Clutch dust and water must not reach the snap ring on the end of a starter's shaft. The ring sits inside a steel collar that is open at the front, and I want a cap to close it for good.

The collar's front bore is 15.0 mm across and 1.6 mm deep, and ends on a ledge round a 13.2 mm opening. The shaft's end lies 0.8 mm below that ledge. The cap must not stand out of the collar. It spins with the pinion and takes knocks when the pinion strikes the ring gear, but carries no steady load. It is never taken out in service.

Quantity: 200,000 a year.

A pressed-in disc needs no thread, glue or extra part. I make it from DC01 sheet, 0.8 mm thick, dimpled and blanked on a press, then zinc-plated against damp.

The disc is 15.08 mm across. That 0.08 mm of interference holds it in the 15.0 mm bore, and the ledge sets its depth. Its face then lies 0.8 mm below the collar's end, out of the way of knocks.

A dimple 5 mm across at its floor is pressed 0.7 mm toward the shaft and stiffens the thin disc. The shaft's end is 0.8 mm below the ledge, so 0.1 mm of air remains and the cap can seat fully.

The model, in CadQuery:

```python
"""Dust cap."""

import cadquery as cq

PLUG_D = 15
PLUG_T = 0.8
PLUG_FIT = 0.08
DIMPLE_D = 5
DIMPLE_H = 0.7

underside = [(0, -DIMPLE_H), (DIMPLE_D / 2, -DIMPLE_H), (DIMPLE_D / 2 + DIMPLE_H, 0), ((PLUG_D + PLUG_FIT) / 2, 0)]

result = (
    cq.Workplane("XZ")
    .polyline(underside + [(r, z + PLUG_T) for r, z in reversed(underside)])
    .close()
    .revolve(360, (0, 0, 0), (0, 1, 0))
)
```
